Under a drone hangs a flat case with a software radio, and this is its roof with front and rear walls. Measure from the aircraft's centre line, z = 0 at the roof's upper face. The tray below is 234 mm wide and runs from y = −140 to 54. Its ends are lips that reach up to z = −36, with M3 threads at x = ±30, z = −41.5. A plastic housing is screwed on top at (−42, −68), (−42, 16), (84, −96) and (84, 44); the case hangs from these with up to 63 N.

A computer stands on the roof at (53, −32), on a 58 × 86 mm hole pattern, and needs an air path to the case. A 40 mm fan sits behind the front wall. Leads pass at (−24, −42) and (−102, 38), an antenna arm is screwed on from below at (−104, 11.5) and (−104, 22.5), and a key must pass at x = ±37, y = −85 and 34. Outdoors, 40 a year.

A sheet bent twice into a U gives the roof and both end walls, and the tray's own sides close the rest. It is 1 mm 5052, laser cut, bent and painted white to stay cooler in the sun. The load is small: 63 N over four screws is 16 N each.

The walls are 48 mm deep and lap over the tray's ends, where four screws hold them. Each is perforated for the fan with 207 holes of 3 mm, 1,463 mm² in all. The tray's lip hides most of the lowest row, which leaves about 1,370 mm² open, still more than the 1,075 mm² of the fan's 37 mm throat. The rows are staggered, and holes are left out round the lower screws. Driven rain can still enter there.

Three 22 mm openings under the computer let air pass between it and the case. It stands on pressed-in standoffs, because 1 mm of sheet can't hold a thread. Leads pass through grommet holes, and four 6.5 mm holes let the key through.

The model, in build123d:

```python
"""Radio cover. Here z = 0 is at the height of the drone's arms, 119 mm above the roof's upper face."""

import math
from build123d import *

M3_CLEAR = 3.4
CLINCH_D = 4.2
PORT_D = 10
POSTS = [(x, y) for x in (-37, 37) for y in (-85, 34)]
ACCESS_D = 6.5
CASE_X, CASE_FRONT, CASE_REAR, CASE_TOP, CASE_BOTTOM, CASE_T, CASE_BEND = 117, -141, 55, -119, -167, 1, 1
CASE_SCREW_X = 30
CASE_SCREW_Z = -160.5
MESH_D, MESH_PITCH, MESH_COLUMNS, MESH_ROWS, MESH_Z = 3, (6, 3.2), 22, 10, -155.7
HOUSING_X = (-48, 92)
HOUSING_Y = (-104, 52)
HOUSING_SCREWS = [(HOUSING_X[0] + 6, y) for y in (-68, 16)] + [(HOUSING_X[1] - 8, y) for y in (HOUSING_Y[0] + 8, HOUSING_Y[1] - 8)]
COMPUTER_AT = (53, -32)
COMPUTER_HOLES = (58, 86)
CASE_PORT = (-24, -42)
CASE_PORT_D = 22
BOOM_PORT = (-102, 38)
BOOM_Y = 17
BOOM_LIP_SCREWS = [(-104, BOOM_Y + s * 5.5) for s in (-1, 1)]
COMPUTER_VENTS, COMPUTER_VENT_D = [(COMPUTER_AT[0], COMPUTER_AT[1] + y) for y in (-28, 0, 28)], 22
TOP = (Align.CENTER, Align.CENTER, Align.MAX)
FLIP = Rot(180, 0, 0)
CUT = Mode.SUBTRACT


def corners(centre, size):
    return [(centre[0] + sx * size[0] / 2, centre[1] + sy * size[1] / 2) for sx in (-1, 1) for sy in (-1, 1)]


def bores(places, d, depth, above=0):
    """Round holes that run down the z axis of each place."""
    with Locations(*[p * Pos(0, 0, above) for p in places]):
        Cylinder(d / 2, depth + above, align=TOP, mode=CUT)


def level(points, z, down=False):
    return [Pos(x, y, z) * (FLIP if down else Location()) for x, y in points]


MESH = [(x, MESH_Z + j * MESH_PITCH[1]) for j in range(MESH_ROWS) for x in ((i - (MESH_COLUMNS - 1 - j % 2) / 2) * MESH_PITCH[0] for i in range(MESH_COLUMNS - j % 2))
        if (0 < j < MESH_ROWS - 1 or abs(x) < (MESH_COLUMNS - 2.5) / 2 * MESH_PITCH[0]) and (j or abs(abs(x) - CASE_SCREW_X) > MESH_PITCH[0])]
FRONT = Rot(90, 0, 0)
REAR = Rot(-90, 0, 0)


def case_screws(depth):
    return [Pos(s * CASE_SCREW_X, y, CASE_SCREW_Z) * way for y, way in ((CASE_FRONT + depth, FRONT), (CASE_REAR - depth, REAR)) for s in (-1, 1)]


def channel(plane, left, right, web, tips):
    """The section of a sheet bent to a U: outside sizes, web and tips as heights."""
    way, depth = math.copysign(1, tips - web), abs(tips - web)
    with BuildSketch(plane) as section:
        with Locations(((left + right) / 2, tips)):
            RectangleRounded(right - left, 2 * depth, CASE_BEND + CASE_T)
            RectangleRounded(right - left - 2 * CASE_T, 2 * (depth - CASE_T), CASE_BEND, mode=CUT)
        with Locations(((left + right) / 2, tips + way * depth)):
            Rectangle(right - left + 2, 2 * depth, mode=CUT)
    return section.sketch


COMPUTER_POSTS = corners(COMPUTER_AT, COMPUTER_HOLES)
COVER_HOLES = [(HOUSING_SCREWS + BOOM_LIP_SCREWS, M3_CLEAR), (COMPUTER_POSTS, CLINCH_D), (COMPUTER_VENTS, COMPUTER_VENT_D), ([CASE_PORT], CASE_PORT_D), ([BOOM_PORT], PORT_D), (POSTS, ACCESS_D)]

with BuildPart() as cover:
    extrude(channel(Plane.YZ, CASE_FRONT, CASE_REAR, CASE_TOP, CASE_BOTTOM), CASE_X, both=True)
    # the front is perforated; the rear likewise
    with BuildSketch(Plane.XZ):
        with Locations(*MESH):
            Circle(MESH_D / 2)
    extrude(amount=-CASE_FRONT + 1, both=True, mode=CUT)
    bores(case_screws(0), M3_CLEAR, CASE_T)
    for points, d in COVER_HOLES:
        bores(level(points, CASE_TOP), d, CASE_T)

result = cover.part
```
